The upper body of a toy drift car: canopy, struts and two rear fenders. Datum: floor under the rear axle's middle; x right, y forward, z up, mm.

It stands on a cover with its deck at z 60.5. Ten pads carry its lower edge at x ±27.6 to ±30.4, y 43 to 90, at z 61 up to y 75, then falling to 59.6. Screws of 2.3 mm come up through the cover at (±14,22) z 60.5, (0,108) z 58 and (±42.5,−16.5) z 52.

An 11 mm filler neck rises at (0,−5); the loose 15.2 mm ring round it must stay caught underneath. A wing goes on for good: its saddle at x 0, y −44 to −20, is at least 8.6 wide inside; its feet, 2 mm thick, stand at x ±45.8, y −28 to −20, z 64. Under the fenders' tails a tail panel has its rear face at y −30. Two dummy dampers, 15 wide and 30 long, lie on the cover at (±45,143), z 52.

Loads: roof 100 N at y 45, wing 30 N down at x 45.8, y −32, about 4 mm behind a foot. 100,000 a year.

This shape shows and its wing is cemented on, so it is ABS, injection moulded vertically in a polished cavity. The canopy's wall is 1.2 mm, the fenders' about 1.5 mm, and the skirt leans 3°.

The roof is crowned, and the sill lies on the line of the ten pads, so a hand's 100 N goes down the flanks into the cover and doesn't hang on the screws. Five 5 mm posts under the canopy and fenders take the screws. In the two fender posts the pilot holes, 11 mm deep as drawn, end 2.8 mm short of the fender's skin, and the solid plug left there will draw a sink into the polished face: they must be 13.5 mm deep before the mould is cut.

The window for the filler is 11.6 mm wide. The neck passes, and the 15.2 mm ring doesn't.

At the tail the canopy runs out in a tongue 8.4 mm wide for the wing's saddle, and two ribs carry it on under the roof. Each wing foot stands on the floor of a blind socket 2.1 mm wide, which leaves at least 0.05 mm a side for cement. The socket's walls are 1.2 mm at the sides and 2.4 mm at the ends, and the front one joins the fender's screw post, so a push on the wing goes down to the cover.

The part in build123d (millimetres):

```python
"""Shell."""

import functools
import math
from build123d import *

WHEELBASE = 155
WALL = 1.5
THIN_WALL = 1.2  # the canopy, and the sides of the sockets for the wing's feet
DRAFT = 1.0
RIB_DRAFT = 0.6
PILOT_D = 1.9
BOSS_D = 5.0
REAR_Y = -28.5
NOSE_Y = WHEELBASE + 36
SHOULDER_Z = 52.0
DECK_Z = 60.5
DECK_TO, BONNET_Y, NOSE_Z = 75.0, WHEELBASE + 10, 41.0
DAMPER_Y = 143.0
PANEL_Y = REAR_Y - WALL
CANOPY = [(-20, 68.4, 7.0, 8.6, 64), (-10, 70.4, 8.0, 10.8, 63.5), (5, 74.8, 9.5, 15, 63), (20, 78.2, 11.5, 20.5, 63), (40, 80.2, 14, 27.5, 63.6),
          (60, 79.6, 15, 30.8, 64), (80, 76, 15, 31.5, 63), (100, 70, 16, 30.5, 61), (118, 65, 17, 28, 59), (140, 61.5, 15, 24, 56.8),
          (165, 58, 12, 20, 54.4), (180, 52.5, 10, 16, 48.4), (193, 46, 7, 11, 42.8)]
SILL_Z = DECK_Z + 0.5
SILL = [(-60, 63.4), (-38, 63.4), (-26, 62.5), (-21, SILL_Z), (DECK_TO, SILL_Z), (BONNET_Y, SHOULDER_Z + 0.5), (NOSE_Y, NOSE_Z + 0.5), (NOSE_Y + 30, NOSE_Z + 0.5)]
WINDOW_W, WINDOW_Y = 5.8, (-13.5, 9.0)
RAILS = [(42, 11.6, 1.6, -0.2), (52, 12.2, 2.1, 1.0), (64, 12.6, 2.1, 1.1), (78, 12.6, 1.6, -0.2)]
RIDGES = [(12, 6.6, 1.0, -0.2), (26, 6.9, 1.7, 0.4), (44, 7.2, 1.8, 0.5), (62, 7.4, 1.8, 0.5), (84, 7.4, 1.2, -0.2)]
SCOOP_W, SCOOP = 4.8, [(18.0, 76.9), (18.2, 79.1), (27.0, 79.6), (36.0, 79.8), (36.0, 79.3), (27.0, 78.5)]  # the step between the ridges, ahead of the filler
SHELL_POSTS = [(-14.0, 22.0), (14.0, 22.0), (0.0, 108.0)]
FENDER_POST = (42.5, -16.5)
FENDER_END, FENDER_CREST = [(35.1, 58.7), (43.0, 60.6), (46.1, 62.0), (50.9, 58.5)], [(33.1, 64.8), (43.8, 68.4), (46.1, 69.2), (51.8, 65.4)]
FENDER_Y, FENDER_HALF, FENDER_LIP = -8.0, 30.0, 3.3
BLADE_DOWN, BLADE_DOWN_Z = [(43.9, 47.0, -33.4, PANEL_Y - 0.15), (44.3, 46.3, -32.6, PANEL_Y - 0.4)], 45.0  # from each fender down the tail panel
STRUTS, STRUT_W, STRUT_H = [((34.0, -12.5), (7.0, -17.0)), ((34.0, -7.0), (14.0, 8.0))], 4.6, 2.4
NOSE_STRUTS = [((36.8, DAMPER_Y - 1), (22.0, DAMPER_Y - 14)), ((36.8, DAMPER_Y + 1), (18.0, DAMPER_Y + 14))]
WING_AT, WING_PITCH, WING_CHORD = (0, -44.0, 68.4), -4.5, 23.8
SADDLE_W = 4.3
SADDLE_T = 2.4
SADDLE_R = 1.0
PYLON_X, PYLON_T, PYLON_FOOT_Y = 45.8, 2.0, 16.0
PYLON_FOOT_Z = -2.6
BOND_LINE = 0.05
SUB = Mode.SUBTRACT


def point(axis, u, v, w):
    """A point of a sketch across that axis: (y, z) across x, (x, z) across y, (x, y) across z."""
    return {"x": (w, u, v), "y": (u, w, v), "z": (u, v, w)}[axis]


def ring(axis, points, at):
    return [point(axis, u, v, at) for u, v in points]


def rect(u0, u1, v0, v1):
    return [(u0, v0), (u1, v0), (u1, v1), (u0, v1)]


def flipped(points, side):
    return [(side * u, v) for u, v in points]


def both_sides(half):
    return half + [(-u, v) for u, v in reversed(half) if u]


def lean(height, draft=DRAFT):
    return abs(height) * math.tan(math.radians(draft))


def inset(points, by):
    """The polygon with each side moved inward."""
    corners = [Vector(*p) for p in points]
    way = math.copysign(1, sum(a.cross(b).Z for a, b in zip(corners, corners[1:] + corners[:1])))
    normals = [Vector(0, 0, way).cross(b - a).normalized() for a, b in zip(corners, corners[1:] + corners[:1])]
    moved = [p + (m + n) * (by / (1 + m.dot(n))) for p, m, n in zip(corners, normals[-1:] + normals, normals)]
    return [(p.X, p.Y) for p in moved]


def height_on(line, u):
    (u0, v0), (u1, v1) = next((a, b) for a, b in zip(line, line[1:]) if u <= b[0])
    return v0 + (v1 - v0) * (u - u0) / (u1 - u0)


def outline(axis, points, at=0):
    return Face(Wire.make_polygon(ring(axis, points, at)))


def faceted(*rings):
    """A loft of flat facets through polygons."""
    panes = [rings[0], rings[-1]]
    for low, high in zip(rings, rings[1:]):
        for k in range(len(low)):
            a, b, c, d = (Vector(p) for p in (low[k - 1], low[k], high[k], high[k - 1]))
            flat = abs((b - a).cross(c - a).normalized().dot(d - a)) < 1e-8
            panes += [(a, b, c, d)] if flat else [(a, b, c), (a, c, d)]
    return Solid(Shell([Face(Wire.make_polygon(p)) for p in panes])).fix()


def pad(axis, points, start, end, draft=0.0):
    """The polygon extruded from start to end, narrowing by the draft."""
    return faceted(ring(axis, points, start), ring(axis, inset(points, lean(end - start) and math.copysign(lean(end - start, abs(draft)), draft)), end))


def boss(axis, at, d, start, end, draft=0.0):
    """A round of diameter d at start, narrowing by the draft toward end."""
    plane, length = Plane(point(axis, *at, start), z_dir=point(axis, 0, 0, end - start)), abs(end - start)
    return Solid.make_cone(d / 2, d / 2 - lean(length, draft), length, plane) if draft else Solid.make_cylinder(d / 2, length, plane)


def pilot(axis, at, start, end, d=PILOT_D, draft=RIB_DRAFT):
    """A cored hole with a lead-in at its mouth."""
    return boss(axis, at, d, start, end, draft) + boss(axis, at, d + 0.6, start, start + math.copysign(0.4, end - start), 45)


DECK = [(REAR_Y - 20, DECK_Z), (DECK_TO, DECK_Z), (BONNET_Y, SHOULDER_Z), (NOSE_Y + 13, NOSE_Z - 5.5)]


def fender_posts():
    return [(s * FENDER_POST[0], FENDER_POST[1]) for s in (-1, 1)]


def post_seat(y):
    return math.ceil(2 * height_on(DECK, y - 4)) / 2


def eased(rows, count):
    """Rows at even steps on a curve through the given ones that never overshoots them."""
    rates = [[(v - u) / (b[0] - a[0]) for u, v in zip(a, b)] for a, b in zip(rows, rows[1:])]
    slopes = [rates[0], *([2 * p * q / (p + q) if p * q > 0 else 0 for p, q in zip(a, b)] for a, b in zip(rates, rates[1:])), rates[-1]]
    for i in range(count):
        y = rows[0][0] + (rows[-1][0] - rows[0][0]) * i / (count - 1)
        k = min(sum(r[0] <= y for r in rows) - 1, len(rows) - 2)
        h = rows[k + 1][0] - rows[k][0]
        t = (y - rows[k][0]) / h
        yield [(1 + 2 * t) * (1 - t) ** 2 * a + t * (1 - t) ** 2 * h * p + t * t * (3 - 2 * t) * b + t * t * (t - 1) * h * q for a, b, p, q in zip(rows[k], rows[k + 1], slopes[k], slopes[k + 1])]


def canopy_section(y, top, roof, half, shoulder, wall):
    """A crowned roof, a rounded corner, a slightly hollow flank and a drafted skirt on each side."""
    corners = inset(both_sides([(half + lean(shoulder - 30, 3), 30), (half, shoulder), (roof, top - 0.06 * roof)]), wall)
    edges = []
    for s in (-1, 1):
        foot, knee, corner = (Vector(s * x, y, z) for x, z in corners[:3])
        upper, lower = corner - Vector(s * 0.22 * roof, 0, -0.02 * roof), corner + (knee - corner) * 0.18
        edges += [Edge.make_line(foot, knee), Edge.make_bezier(knee, (knee + lower) / 2 - Vector(0, 0, 0.035 * (half - roof)), lower), Edge.make_bezier(lower, corner, upper)]
    other = lambda p: Vector(-p.X, y, p.Z)
    return Face(Wire([*edges, Edge.make_three_point_arc(upper, (0, y, top - wall), other(upper)), Edge.make_line(foot, other(foot))]))


@functools.cache
def canopy(wall):
    body = Solid.make_loft([canopy_section(*row, wall).outer_wire() for row in eased(CANOPY, 21)])
    ends = [(CANOPY[0][0] + 0.02, 32), (CANOPY[0][0] + 0.62, 90), (NOSE_Y + 0.2, 90), (NOSE_Y + 1.9, 32)]
    return body & pad("x", inset(ends, wall), -45, 45)


def under_sill():
    return pad("x", [(SILL[0][0], 10), *SILL, (SILL[-1][0], 10)], -80, 80)


def fender_line(y):
    """Inner corner, crease, ridge and outer corner of the right fender at y."""
    rise = 1 - ((y - FENDER_Y) / FENDER_HALF) ** 2
    return [(a + (c - a) * rise, b + (d - b) * rise) for (a, b), (c, d) in zip(FENDER_END, FENDER_CREST)]


def fender_section(y):
    (xi, zi), crease, (xr, zr), (xo, zo) = fender_line(y)
    top = [(xi, zi), crease, (xr - 1.1, zr - 0.1), (xr - 0.8, zr + 0.5), (xr + 0.8, zr + 0.5), (xr + 1.1, zr - 0.4), (xo, zo)]
    return [(xi - 0.1, zi - FENDER_LIP), *top, (xo + 0.1, zo - FENDER_LIP + 0.6), *fender_underside(y)]


def fender_underside(y):
    (xi, zi), (xc, zc), (xr, zr), (xo, zo) = fender_line(y)
    return [(xo - 1.3, zo - FENDER_LIP + 0.6), (xo - 1.5, zo - 0.8), (xr, zr - 1.7), (xc, zc - WALL), (xi + 1.6, zi - 1.2), (xi + 1.3, zi - FENDER_LIP)]


def below_fender(y):
    line = fender_line(y)
    return [*((x, z - WALL / 2) for x, z in line), (line[-1][0], 40), (line[0][0], 40)]


def over_ridge(y):
    x, z = fender_line(y)[2]
    return rect(x, x + 3, z - 0.5, z + 2)


def along_fender(section, side, past=0.0):
    stations = [FENDER_Y + (FENDER_HALF + past) * k / 2 for k in range(-2, 3)]
    return [outline("y", flipped(section(y), side), y) for y in stations]


def strut_plan(a, b, side):
    across = Vector(b[1] - a[1], a[0] - b[0]).normalized() * (STRUT_W / 2)
    y = STRUT_W / 2 / abs(across.Y) * STRUT_W / 2
    return flipped([(a[0], a[1] - y), (a[0], a[1] + y), (b[0], b[1] + y), (b[0], b[1] - y)], side)


def strut(a, b, side):
    """A bar with a rounded back."""
    (x, y0), (_, y1), (far_x, far_y), _ = strut_plan(a, b, side)
    section = outline("x", [(y0, SILL_Z), (y1, SILL_Z), (y1 - 0.1, SILL_Z + STRUT_H), (y0 + 0.1, SILL_Z + STRUT_H)], x)
    return Solid.extrude(section.fillet_2d(STRUT_H * 0.6, section.vertices().group_by(Axis.Z)[-1]), (far_x - x, far_y - y1, 0))


def roof_bead(rows, side):
    """A rounded bead along the roof, which follows its crown."""
    sections, roofs = [], list(eased(CANOPY, 72))
    for y, x, half, high in rows:
        top, roof = (height_on([(row[0], row[k]) for row in roofs], y) for k in (1, 2))
        on = lambda u, up: Vector(side * u, y, top - 0.066 * u * u / roof + up)
        feet = on(x - half, -0.7), on(x + half, -0.7)
        sections.append(Wire([Edge.make_three_point_arc(feet[0], on(x, high), feet[1]), Edge.make_line(*feet[::-1])]))
    return Solid.make_loft(sections)


def tongue():
    """The tail of the shell, which the wing's saddle sits on."""
    bar = pad("x", [(-38, SILL_Z), (-38, tongue_top(-38)), (-19, tongue_top(-19)), (-19, SILL_Z)], -SADDLE_W + 0.1, SADDLE_W - 0.1)
    return bar.fillet(SADDLE_R, bar.faces().sort_by(Axis.Z)[-1].edges().sort_by(SortBy.LENGTH)[-2:])


def tongue_top(y):
    return WING_AT[2] - SADDLE_T / math.cos(math.radians(WING_PITCH)) + (y - WING_AT[1]) * math.tan(math.radians(WING_PITCH))


def pylon_socket(side, wall):
    """The blind socket for a pylon's foot, or with wall the boss round it, which joins the fender's blade and its post."""
    half, rear, front = PYLON_T / 2 + BOND_LINE, WING_AT[1] + PYLON_FOOT_Y - 0.5, WING_AT[1] + WING_CHORD + 0.1
    plan = rect(PYLON_X - half - wall, PYLON_X + half + wall, rear - 2 * wall, front + 2 * wall)
    floor = [(y, PYLON_FOOT_Z - lean(y, RIB_DRAFT) - wall) for y in (0, 2 * WING_CHORD)]
    over_floor = Location(WING_AT, (WING_PITCH, 0, 0)) * pad("x", [*floor, (2 * WING_CHORD, 20), (0, 20)], -60, 60)
    return pad("z", flipped(plan, side), SILL_Z + 1, 75, -RIB_DRAFT) & over_floor


def shell_window():
    with BuildSketch(Plane.XY.offset(SILL_Z)) as window:
        with Locations((0, sum(WINDOW_Y) / 2)):
            Rectangle(2 * WINDOW_W, WINDOW_Y[1] - WINDOW_Y[0])
        fillet(window.vertices().group_by(Axis.Y)[-1], 2.5)
    return Solid.extrude(window.sketch.face(), (0, 0, 25))


window = shell_window()
with BuildPart() as shell:
    add(canopy(0))
    for s in (-1, 1):
        for feature in (roof_bead(RAILS, s), roof_bead(RIDGES, s), *(strut(a, b, s) for a, b in STRUTS)):
            add(feature)
        for a, b in NOSE_STRUTS:
            add(pad("z", strut_plan(a, b, s), 50, 62, RIB_DRAFT) & Pos(Z=STRUT_H) * under_sill())
    add(pad("x", SCOOP, -SCOOP_W, SCOOP_W))
    add(tongue())
    add(canopy(THIN_WALL), mode=SUB)
    # ribs carry the tongue on under the roof
    add([pad("z", rect(s * (SADDLE_W - 1.3), s * (SADDLE_W - 0.3), CANOPY[0][0], WINDOW_Y[0] - 0.5), SILL_Z, 75, -RIB_DRAFT) & canopy(THIN_WALL / 2) for s in (-1, 1)])
    add(under_sill(), mode=SUB)
    for s in (-1, 1):
        loft(along_fender(fender_section, s))
        below, above = (Solid.make_loft([face.outer_wire() for face in along_fender(section, s)]) for section in (below_fender, over_ridge))
        add(boss("z", (s * FENDER_POST[0], FENDER_POST[1]), BOSS_D, SHOULDER_Z, 80, -RIB_DRAFT) & below)
        root, tip = (flipped(rect(*sides), s) for sides in BLADE_DOWN)
        add(faceted([(x, y, fender_line(y)[2][1] - 1.3) for x, y in root], ring("z", tip, BLADE_DOWN_Z)))
        add(pylon_socket(s, THIN_WALL) & below)
        add(pylon_socket(s, 0), mode=SUB)
        add(Pos(X=s * THIN_WALL) * pylon_socket(s, 0) & above, mode=SUB)  # the ridge's bead stops beside the pylon
    add([boss("z", (x, y), BOSS_D, post_seat(y), 90, -DRAFT) & canopy(THIN_WALL / 2) for x, y in SHELL_POSTS])
    add([pilot("z", (x, y), post_seat(y), post_seat(y) + (11 if y < DECK_TO else 7.5)) for x, y in SHELL_POSTS], mode=SUB)
    add([window, *(pilot("z", at, SHOULDER_Z, SHOULDER_Z + 11) for at in fender_posts())], mode=SUB)

result = shell.part
```
